Design the leg that joins the left front caster wheel to a mower's chassis. It swivels freely through full turns, and the wheel trails it.

Heights are above the ground. The chassis holds two 608 bearings, 8 mm bore and 7 mm wide, upright over each other, with lower faces at 86 and 105 mm. The chassis floor beside them is at 83.5 mm. The wheel is 66 mm in diameter and 26 mm wide, with a 608 bearing flush in each face. Its axle lies 33 mm up and 18 mm behind the swivel axis, and its middle plane passes through that axis. The leg runs down on the wheel's outer side.

Between each inner bearing and the leg's nearest bend sits a bush. It keeps the bearing 3 mm from where the bend begins, and its flared bore reaches 4.5 mm further and seats on the bend, so the leg needs no shoulder. At each far end, a 1.6 mm washer and a push-on cap for an 8 mm shaft need 5.6 mm of leg beyond the bearing.

Worst case, the 9 kg mower is set down on this one wheel. It works in wet grass. Quantity: 30,000 a year.

One bent rod can be swivel pin, arm and axle at once, with no weld and no machining. The bearings set its diameter at 8 mm. That is ample: with 88 N on the wheel, the top of the arm sees a moment of about 2,800 N mm, and 2,800 / 50.3 mm³ = 56 MPa, far below the yield of S355. Zinc plating keeps rust off.

All three bends have a 10 mm radius, so one tool makes them. The first starts 3 mm under the lower bearing, which puts the horizontal run at 73 mm. There it clears the chassis floor by 6.5 mm and the wheel by about 7 mm.

The arm stands 26 mm out from the wheel's middle. That leaves room for the bush and the last bend, and 9 mm between rod and wheel for grass to fall through. Both ends run 5.6 mm past their bearings for washer and cap.

The part in build123d (millimetres):

```python
"""Left leg."""

from build123d import *

CASTER_D = 66
CASTER_WIDTH = 26
TRAIL = 18
LEG_D = 8
LEG_BEND_R = 10
LEG_KNEE_Z = 73
LEG_OUT = 26
LEG_END = 5.6
SWIVEL_BEARING_Z = (86, 105)
BEARINGS = {"608": (8, 12.5, 13, 22, 7, 19), "6802": (15, 17.9, 18.3, 24, 5, 21)}  # bore, inner ring, seal's bore, outside, width, outer ring's bore


def leg_points(side):
    top = SWIVEL_BEARING_Z[1] + BEARINGS["608"][4] + LEG_END
    return [(0, 0, top), (0, 0, LEG_KNEE_Z), (0, side * LEG_OUT, LEG_KNEE_Z), (TRAIL, side * LEG_OUT, CASTER_D / 2), (TRAIL, -side * (CASTER_WIDTH / 2 + LEG_END), CASTER_D / 2)]


side = -1

with BuildPart() as p:
    with BuildLine() as path:
        FilletPolyline(*leg_points(side), radius=LEG_BEND_R)
    with BuildSketch(Plane.XY.offset(leg_points(side)[0][2])):
        Circle(LEG_D / 2)
    sweep(path=path.line)

result = p.part
```
